This is the left-hand end wall of a machine's head, seen from the operator, and it also carries a projecting guard bar. x runs rearward from the head's front face, v upward from the bar's centre line.

- Front plate: 8 mm thick, M3 threads in its end at x = 4, v = 21.5 and -54.5.
- Floor: M4 threads in its end at v = -76.5, x = 32, 63.5 and 95.
- Guard bar: 25 high and 6 thick, lies on the outside, with countersunk M4 holes at x = 17.5 and 80. At worst it takes 150 N down, 274 mm in front of the head.
- Sheet cover: ends against the inside; its outer faces are at v = 44.5 and -134.5 and x = 136, with 5.2 mm bends at the rear.

The cover's ends should not show. The operator sees the wall, and it is wiped with alcohol. 40 machines a year, one each.

The guard bar sets the thickness. With 150 N at its front end, the bar's front screw takes 150 x (274 + 80) / 62.5 = 850 N across. In 6 mm of stainless 304 an M4 has 1.5 diameters of thread, so the bar needs no nuts inside the head.

The outline is 137 x 179 mm: level with the cover at top and bottom, and 1 mm beyond it at the rear, which hides its ends. The rear corners have a 6 mm radius to go with the cover's bends.

The plate is laser cut and drilled in a jig. Two M3 and three M4 countersunk holes fix it to the front plate and the floor, with flush heads, so the outside wipes clean. The outer rim has a 1 mm chamfer, but only 0.3 mm along the front edge, and the face is polished. The two M3 countersinks, 6.72 mm wide and 4 mm from the front edge, would run 0.18 mm into a 1 mm chamfer there, as both slope at 45 degrees, and leave nicks that catch the cloth. With 0.3 mm, 0.34 mm of flat face stays between them and the chamfer.

The part in FreeCAD (millimetres):

```python
"""Far head side, the left-hand one: the near side mirrored. Its y points down from the bar's centre line, so v = -y."""

import FreeCAD as App
import Part
from FreeCAD import Vector

CLEARANCE = {2: 2.4, 3: 3.4, 4: 4.5, 5: 5.5, 6: 6.6}
PLATE = 8  # the aluminium tooling plate of the structure
EDGE = 1  # chamfer of the polished head sides and side bars
FRONT_EDGE = 0.3  # chamfer of a head side's front edge, clear of the M3 countersinks
TUBE_R = 2
STAND_H = 467
MESH_Z = STAND_H - TUBE_R
FOOT_H = 15
BASE_Z = MESH_Z + FOOT_H + PLATE  # top of the machine's base plate
RIB_H = 664
SHAFT_Z = 1233.5
HEAD_D = 137
HEAD_TOP = 44.5
HEAD_BOTTOM = -134.5
HEAD_SIDE_T = 6
HEAD_R = 6
FLOOR_T = 10
FLOOR_V = BASE_Z + RIB_H + FLOOR_T / 2 - SHAFT_Z
FLOOR_SIDE_SCREWS = (32, 63.5, 95)
EDGE_SCREWS_V = (21.5, -54.5)
BAR_SCREWS = (17.5, 80)


def through(radius, x, y):
    """A cutter that passes right through the head side."""
    return Part.makeCylinder(radius, HEAD_SIDE_T + 2, Vector(x, y, -1))


def countersunk(m, x, y):
    head_r = 1.12 * m
    sink = Part.makeCone(0, head_r, head_r, Vector(x, y, HEAD_SIDE_T - head_r))
    return through(CLEARANCE[m] / 2, x, y).fuse(sink)


def tapped(m, x, y):
    """A through thread at its major diameter."""
    return through(m / 2, x, y)


def make_near_head_side():
    """x = 0 is its front edge, and its top face is the outside."""
    side = Part.makeBox(HEAD_D, HEAD_TOP - HEAD_BOTTOM, HEAD_SIDE_T, Vector(0, HEAD_BOTTOM, 0))
    corners = [e for e in side.Edges
               if abs(e.CenterOfMass.x - HEAD_D) < 0.01 and abs(e.CenterOfMass.z - HEAD_SIDE_T / 2) < 0.01]
    side = side.makeFillet(HEAD_R, corners)

    top = [e for e in side.Edges if e.CenterOfMass.z > HEAD_SIDE_T - 0.01]
    side = side.makeChamfer(EDGE, [e for e in top if e.CenterOfMass.x > 0.01])
    top = [e for e in side.Edges if e.CenterOfMass.z > HEAD_SIDE_T - 0.01]
    side = side.makeChamfer(FRONT_EDGE, [e for e in top if e.CenterOfMass.x < 0.01])

    holes = [countersunk(3, PLATE / 2, v) for v in EDGE_SCREWS_V]
    holes += [countersunk(4, x, FLOOR_V) for x in FLOOR_SIDE_SCREWS]
    holes += [tapped(4, x, 0) for x in BAR_SCREWS]
    for hole in holes:
        side = side.cut(hole)
    return side


result = make_near_head_side().mirror(Vector(0, 0, 0), Vector(0, 1, 0))
Part.show(result)
```
